Cables rise through the hollow waist of a robot and must be held just above it, so that they twist below this point and not above.

- Datum: the waist's axis, at the level of a machined pad on the turning casting.
- The pad begins 88 mm to one side of the axis. It has two M6 threads, 99 mm out and 28 mm apart.
- A rubber insert grips the cables on the axis. It needs a 44 mm hole in a 3 mm wall.
- Across that line, a casting begins 35 mm from the axis on one side and a motor 40 mm on the other.
- Allow 100 N along the cables, up or down.
- 200 a year; open to dust.

Pad and insert can share one level, so this is a flat tongue without a bend: laser-cut S235 sheet, 3 mm thick as the insert needs, and painted.

It is 60 mm wide. That keeps 5 mm from the casting and 10 mm from the motor, and leaves 8 mm of metal on each side of the 44 mm hole. It runs from 30 mm beyond the axis to 109 mm on the pad's side, so the screws have 10 mm of plate behind them.

The tongue is a cantilever, and an upward pull bends it most, at its screws. 100 N at 99 mm gives 9,900 N mm; the two holes and the rounded corners leave 45.6·3²/6 = 68 mm³, so that is 145 MPa, below the steel's 235. It bends about 1 mm, which cables don't notice. A rib or a fold would add an operation for nothing.

CAD program (build123d, mm):

```python
"""Cable bracket."""

from functools import cache
from typing import NamedTuple
from build123d import *

PITCH = {3: 0.5, 4: 0.7, 5: 0.8, 6: 1, 8: 1.25, 10: 1.5, 12: 1.75, 16: 2}
TAP_DRILL = {3: 2.5, 4: 3.3, 5: 4.2, 6: 5, 8: 6.8, 10: 8.5, 12: 10.2}
CLEAR = {3: 3.4, 4: 4.5, 5: 5.5, 6: 6.6, 8: 9, 10: 11, 12: 13.5, 16: 18}
DRILL_POINT = 140
UP = (0, 0, 1)


class Holes(NamedTuple):
    """Holes from the points at, against out. kind: drilled, tapped or reamed. seat: diameter and height of a spot face above them; fine: a fine thread's pitch;
    runout: how far a blind hole is drilled past its thread, where that is less than usual."""
    at: list
    out: tuple
    d: float
    depth: float
    kind: str = "drilled"
    through: bool = True
    seat: tuple = ()
    fine: float = 0
    point: float = DRILL_POINT
    runout: float = 0

    @property
    def pitch(self):
        return self.fine or PITCH.get(self.d, 1)

    @property
    def drill(self):
        return {"tapped": self.d - self.fine if self.fine else TAP_DRILL.get(self.d), "reamed": round(self.d - 0.2, 2)}.get(self.kind, self.d)

    @property
    def drilled_depth(self):
        """A blind tapped or reamed hole is drilled deeper than it is finished."""
        return self.depth + (0 if self.through else self.runout or {"tapped": round(3 * self.pitch) + 1, "reamed": 2}.get(self.kind, 0))


def at_z(z, spots):
    return [(x, y, z) for x, y in spots]


CLAMP_LEVEL, CLAMP_OUT, CLAMP_WIDE, CLAMP_HOLE, CLAMP_THICK = 85, 99, 60, 44, 3  # the bracket that holds the cables over their tube
TABLE_CLAMP_TAPS = Holes(at_z(CLAMP_LEVEL, [(s * 14, CLAMP_OUT) for s in (-1, 1)]), UP, 6, 12, "tapped", False)


@cache
def make_cable_bracket():
    with BuildPart() as bracket:
        with BuildSketch():
            with Locations((0, (CLAMP_OUT + 10 - CLAMP_WIDE / 2) / 2)):
                RectangleRounded(CLAMP_WIDE, CLAMP_OUT + 10 + CLAMP_WIDE / 2, 14)
            Circle(CLAMP_HOLE / 2, mode=Mode.SUBTRACT)
            with Locations(*[p[:2] for p in TABLE_CLAMP_TAPS.at]):
                Circle(CLEAR[6] / 2, mode=Mode.SUBTRACT)
        extrude(amount=CLAMP_THICK)
    return bracket.part


result = make_cable_bracket()
```
